Each shin of a small walking robot is a pair of plates between ankle and knee. The outer one is driven by the ankle's servo; the inner one, wanted here, steadies the joint and guides servo leads. x runs up the shin from the ankle axis, z from the inner face away from the leg's middle; mm.

- Ankle: plastic peg 7 across, ending at z = -0.5, on a floor at z = -3.5.
- Knee holder: a bar's end face at z = 0, centred at x = 24.3, 11.9 wide and 4.7 thick (the model still has 4.2), with a tenon 1.4 x 4.4, 1.4 high, and pilots for 1.7 x 8 screws at y = ±4.2.
- Leads: flat, 3.1 x 1, along the front or rear edge; they go in without threading their plugs, and stay in while walking.
- Load: 23 N along the shin at the peg.
- The same piece for both legs; 10,000 a year.

Hooks for a lead are usually undercuts, and would need slides in the mould. Here three short hooks stand in a row on each edge, open to the inner and the outer face in turn. Each is formed from its open side by a plain two-part mould, and together they leave a channel 1.4 by 3.3 mm that the flat lead is woven through. Hooks on both edges let one piece serve either leg. Under the middle hook of each row, the plate's plain edge would lean 1° the wrong way, an undercut of 0.04 mm in a pocket 2.2 mm deep. So the edge is filled out there, and both walls of the pocket lean 0.5° toward each other; at its floor it is still 1.36 mm wide, for a lead 1 mm thick.

The plate is ABS, 12.4 mm wide and 3.5 thick. A ring bored 7.25 mm runs on the ankle's peg, and a blind mortise fits the knee bar's tenon with 0.1 mm of play.

A slot 4 mm wide lightens the middle. There, 23 N on 29 mm², acting 3.6 mm off the plate's middle, gives about 6 MPa, low for ABS.

The part in build123d (millimetres):

```python
"""Inner shin plate."""

import math
from build123d import *

LEAD_IN = 0.3
SHUT_OFF = 3.5  # the lean of an edge along which the mould's halves shut on each other
SHUT_SLOPE = math.tan(math.radians(SHUT_OFF))
CLEAR_D = 1.9
PEG_D = 7
PEG_PLAY = 0.25
RING_D = 11
RING_H = 3.2
PLATE_T = 3.5
PLATE_W = 12.4
SCREW_Y = 4.2
BAR_T = 4.2
CORNER_R = 2
TENON_T, TENON_W, TENON_H, TENON_PLAY = 1.4, 4.4, 1.4, 0.1  # locates and clocks a plate on its bar
CLIP_GAP, CLIP_T, CLIP_L, CLIP_ARM, CLIP_UNDER = 1.4, 1.1, 3.2, 1.3, 2.4
SHIN = 35.5
KNEE_BAR = 11.2


def outline(points, plane=Plane.XY):
    """A polygon; a third number rounds that corner."""
    with BuildSketch(plane) as sketch:
        turning = sum(a[0] * b[1] - a[1] * b[0] for a, b in zip(points, [*points[1:], points[0]]))
        Polygon(*[p[:2] for p in points][::1 if turning > 0 else -1], align=None)
        for x, y, radius in (p for p in points if len(p) > 2):
            fillet(sketch.vertices().sort_by_distance((x, y, 0))[0], radius)
    return sketch.sketch


def patch(x0, x1, y0, y1, plane=Plane.XY, radius=0):
    corners = [(x0, y0), (x1, y0), (x1, y1), (x0, y1)]
    return outline([(*c, radius) for c in corners] if radius else corners, plane)


def discs(places, d, plane=Plane.XY):
    with BuildSketch(plane) as sketch:
        with Locations(*places):
            Circle(d / 2)
    return sketch.sketch


def slot(x0, x1, width, plane=Plane.XY):
    with BuildSketch(plane) as sketch:
        with Locations(((x0 + x1) / 2, 0)):
            SlotOverall(x1 - x0, width)
    return sketch.sketch


def turned(profile, plane=Plane.XY, mode=Mode.ADD):
    """Revolves (radius, height) points about the plane's z."""
    section = Plane(plane.origin, plane.x_dir, -plane.y_dir)
    revolve(outline(profile, section), Axis(plane.origin, plane.z_dir), mode=mode)


def idler_ring(plane=Plane.XY):
    """The bearing for a holder's peg, on a cheek whose inner face is the plane."""
    r, outer = (PEG_D + PEG_PLAY) / 2, RING_D / 2
    turned([(r, 0.2), (outer, 0.2), (outer - 0.1, -RING_H), (r + LEAD_IN, -RING_H), (r, LEAD_IN - RING_H)], plane)


def square_ended_plate(reach):
    """A fork's cheek: round at the pivot, with two screw holes at reach."""
    y, end = PLATE_W / 2, reach + BAR_T / 2
    with BuildSketch() as sketch:
        with BuildLine():
            FilletPolyline((0, -y), (end, -y), (end, y), (0, y), radius=CORNER_R)
            ThreePointArc((0, y), (-y, 0), (0, -y))
        make_face()
    extrude(sketch.sketch, PLATE_T, taper=1)
    screw_holes(reach)


def screw_holes(x):
    """Two screw holes, and between them the blind mortise for the bar's tenon."""
    u, v = (TENON_T + TENON_PLAY) / 2, (TENON_W + TENON_PLAY) / 2
    extrude(discs([(x, -SCREW_Y), (x, SCREW_Y)], CLEAR_D), PLATE_T, mode=Mode.SUBTRACT)
    extrude(patch(x - u, x + u, -v, v), TENON_H + 0.2, mode=Mode.SUBTRACT)


def window(sketch):
    extrude(Pos(0, 0, PLATE_T) * sketch, -PLATE_T, taper=1, mode=Mode.SUBTRACT)


def clip_ends(x, length):
    """All that lies between a clip's ends, which lean away from the plate's inner face."""
    lean = PLATE_T * SHUT_SLOPE
    ends = [(x + s * (length / 2 - back), z) for s in (-1, 1) for back, z in ((lean, -PLATE_T), (0, 0), (lean, PLATE_T))[::s]]
    with BuildPart() as between:
        extrude(outline(ends, Plane.XZ), PLATE_W, both=True)
    return between.part


def cable_clips(edge, clips):
    """Hooks on one edge of a plate, open to the inner and the outer face in turn, that a flat lead is woven through."""
    y0, y1, y2 = PLATE_W / 2, PLATE_W / 2 + CLIP_GAP, PLATE_W / 2 + CLIP_GAP + CLIP_T
    for x, length, outer in clips:
        if outer:
            # fills out the plate's edge, so that the pocket narrows toward its floor
            hook = [(y0 - 0.5, PLATE_T), (y2 - 0.1, PLATE_T), (y2, 0), (y1, 0), (y1 - 0.02, PLATE_T - CLIP_ARM), (y0 + 0.02, PLATE_T - CLIP_ARM), (y0, 0), (y0 - 0.5, 0)]
        else:
            hook = [(y0 - 1.3, 0), (y0 - 1.25, -CLIP_UNDER), (y2 - 0.05, -CLIP_UNDER), (y2, 0), (y2 - 0.05, 2), (y1 + 0.05, 2), (y1, CLIP_ARM - CLIP_UNDER), (y0, CLIP_ARM - CLIP_UNDER), (y0, 0)]
        with BuildPart(mode=Mode.PRIVATE) as clip:
            extrude(outline([(edge * y, z) for y, z in hook], Plane.YZ.offset(x)), length, both=True)
            add(clip_ends(x, length), mode=Mode.INTERSECT)
        add(clip.part)


SHIN_CLIPS = [(8.6, CLIP_L, False), (13.8, CLIP_L, True), (19, CLIP_L, False)]
pivot = idler_ring

with BuildPart() as plate:
    square_ended_plate(SHIN - KNEE_BAR)
    window(slot(6.2, 21, 4))
    pivot()
    for edge in (-1, 1):
        cable_clips(edge, SHIN_CLIPS)

result = plate.part
```
